A small sealed electronics box has to stand above the front cross rail of a cart, where a technician reaches it through an opening in the nose. He can get at the front of the box only.

Datum lies on the middle line of the rail's top face, straight behind the box's middle. The rail is 30 mm wide with 6 mm corner radii. The back of the box lies in an upright plane 50 mm ahead of the datum. Its two M4 fixing holes are 212 mm above the datum and 88 mm to either side. The box measures 160 × 80 mm from the front and weighs under 0.5 kg. Allow 15 N fore and aft for jolts. Cables leave the box downward. It can get damp there. One per cart, 150 a year.

One strip of 3 mm DC01, laser-cut and bent once, does the job without tooling. Its foot lies on the rail and reaches back to 9 mm behind the middle, where the flat of the tube ends. It is welded there. The upright stands 50 mm ahead, so its front face is the plane for the box.

The upright is 110 mm wide and spreads at the top into a head of 196 × 40 mm, which reaches both fixing holes. These take clinch nuts, pressed in from behind, so the screws go in from the front with nothing to hold at the back.

A jolt of 15 N at 212 mm is 3.2 N m. On 110 × 3 mm that makes 19 MPa, so the bracket needs no rib. It is powder-coated with the frame.

The part in CadQuery (millimetres):

```python
"""Scale bracket. Holds the electronics box behind the opening in the nose."""

import cadquery as cq

BRACKET = 3  # brackets and bearers
BRACKET_RADIUS = 3
PLATE = 8  # tapped pads of the frame
CLINCH = {3: (4.2, 6.3, 1.5), 4: (5.4, 7.9, 2), 5: (6.4, 8.7, 2), 6: (8.7, 11, 4)}  # clinch nuts: hole, body, height
RAIL_W = 30
RAIL_H = 50
RAIL_RADIUS = 6
CROSS_Y = (35, 1205)
BOX_AT = (-90, -15, 425)
BOX_FEET = 176
SCALE_BRACKET_W, SCALE_BRACKET_HEAD = 110, (196, 40)
CASTOR_H = 155  # total height, floor to plate top
SIDES = (-1, 1)
FRAME_Z0 = CASTOR_H + PLATE
FRAME_Z = FRAME_Z0 + RAIL_H
BOX_FOOT_HOLES = [(s * BOX_FEET / 2, 0) for s in SIDES]

y, top = BOX_AT[1] + BRACKET / 2 - CROSS_Y[0], BOX_AT[2] - FRAME_Z
front, back = y - BRACKET / 2, y + BRACKET / 2
foot_end = RAIL_W / 2 - RAIL_RADIUS

strip = (
    cq.Workplane("YZ")
    .polyline([(foot_end, 0), (front, 0), (front, top), (back, top), (back, BRACKET), (foot_end, BRACKET)])
    .close()
    .extrude(SCALE_BRACKET_W / 2, both=True)
    .edges(cq.selectors.NearestToPointSelector((0, back, BRACKET)))
    .fillet(BRACKET_RADIUS)
    .edges(cq.selectors.NearestToPointSelector((0, front, 0)))
    .fillet(BRACKET_RADIUS + BRACKET)
)

head = (
    cq.Workplane("XZ", origin=(0, back, top))
    .rect(*SCALE_BRACKET_HEAD)
    .extrude(BRACKET)
    .edges("|Y")
    .fillet(5)
    .faces("<Y")
    .workplane(centerOption="CenterOfBoundBox")
    .pushPoints(BOX_FOOT_HOLES)
    .hole(CLINCH[4][0])
)

result = strip.union(head)
```
